A steerable thruster on an underwater vehicle swings by ±15° on two crossed axes, and each axis turns on two of these pins, put in from outside. The pin screws into an M12×1 thread in aluminium, 12 mm thick on one axis and 7 mm on the other; the outer face, with 19 mm free for a head, is the datum. From 13.3 to 22.8 mm below that face stands a flanged polymer bush with an 8 mm bore, in the part that swings. With both actuators at their peak and full thrust, one pin carries up to 1,000 N across its axis. It runs wet in sea water, without grease. Both aluminium parts are bonded to zinc anodes, and their threads are left bare of anodising. Sixteen a year.

One piece serves as screw and journal, so nothing can work loose between the two. I turn it from 316 bar, which gives the polymer bush a smooth face. Alone in the sea, 316 can pit in the bush's narrow gap, and it would corrode the aluminium round its thread; the zinc, bonded to the pin through the bare thread, protects both.

The journal is 7.94 mm, for a running fit, and 9.5 mm long. On the bush 1,000 N makes about 14 MPa. The load acts 4.9 mm from the shoulder, so the journal's root bends at 1,000 × 4.9 / 49 = 100 MPa.

The M12×1 thread ends at that shoulder, 13 mm under the head and 0.3 mm short of the bush, so tightening the pin doesn't clamp the joint. A 2 mm neck under the head lets it seat flat. The head is 18 mm across and 3.5 mm high, with a 6 mm hexagon socket 4 mm deep, so little stands proud.

The model, in FreeCAD:

```python
"""Pivot pin."""

import math

import FreeCAD as App
import Part
from FreeCAD import Vector

SLIP = 0.06
LEAD_IN = 0.5
PIN_THREAD, PIN_HEAD, PIN_HEAD_T, PIN_REACH, PIN_D, PIN_L, PIN_KEY, PIN_SOCKET = 12, 18, 3.5, 13, 8, 9.5, 6, 4


def profile(*points):
    """A closed outline; a third number chamfers that corner."""
    corners = []
    for k, point in enumerate(points):
        here = Vector(point[0], 0, point[1])
        if len(point) > 2:
            for step in (-1, 1):
                end = points[(k + step) % len(points)]
                way = Vector(end[0], 0, end[1]) - here
                way.normalize()
                corners.append(here + way * point[2])
        else:
            corners.append(here)
    return Part.Face(Part.makePolygon(corners + corners[:1]))


def hexagon(flats, z=0):
    radius = flats / 2 / math.cos(math.radians(30))
    corners = [Vector(radius * math.cos(math.radians(60 * k)), radius * math.sin(math.radians(60 * k)), z) for k in range(6)]
    return Part.Face(Part.makePolygon(corners + corners[:1]))


def bore(part, seats, d, depth, start=-1):
    """A plain hole between two depths under each seat."""
    for seat in seats:
        part = part.cut(Part.makeCylinder(d / 2, depth - start, seat - Vector(0, 0, depth)))
    return part.removeSplitter()


def make_pivot_pin():
    journal, tip = (PIN_D - SLIP) / 2, -PIN_REACH - PIN_L
    outline = profile(
        (0, tip),
        (journal, tip, LEAD_IN),
        (journal, -PIN_REACH),
        (PIN_THREAD / 2, -PIN_REACH, 0.7),
        (PIN_THREAD / 2, -2),
        (5.2, -2),
        (5.2, 0),
        (PIN_HEAD / 2, 0),
        (PIN_HEAD / 2, PIN_HEAD_T, LEAD_IN),
        (0, PIN_HEAD_T),
    )
    pin = outline.revolve(Vector(0, 0, 0), Vector(0, 0, 1), 360)
    pin = pin.cut(hexagon(PIN_KEY, PIN_HEAD_T).extrude(Vector(0, 0, -PIN_SOCKET)))
    return bore(pin, [Vector(0, 0, PIN_HEAD_T)], PIN_KEY, PIN_SOCKET + 1)


result = make_pivot_pin()
Part.show(result)
```
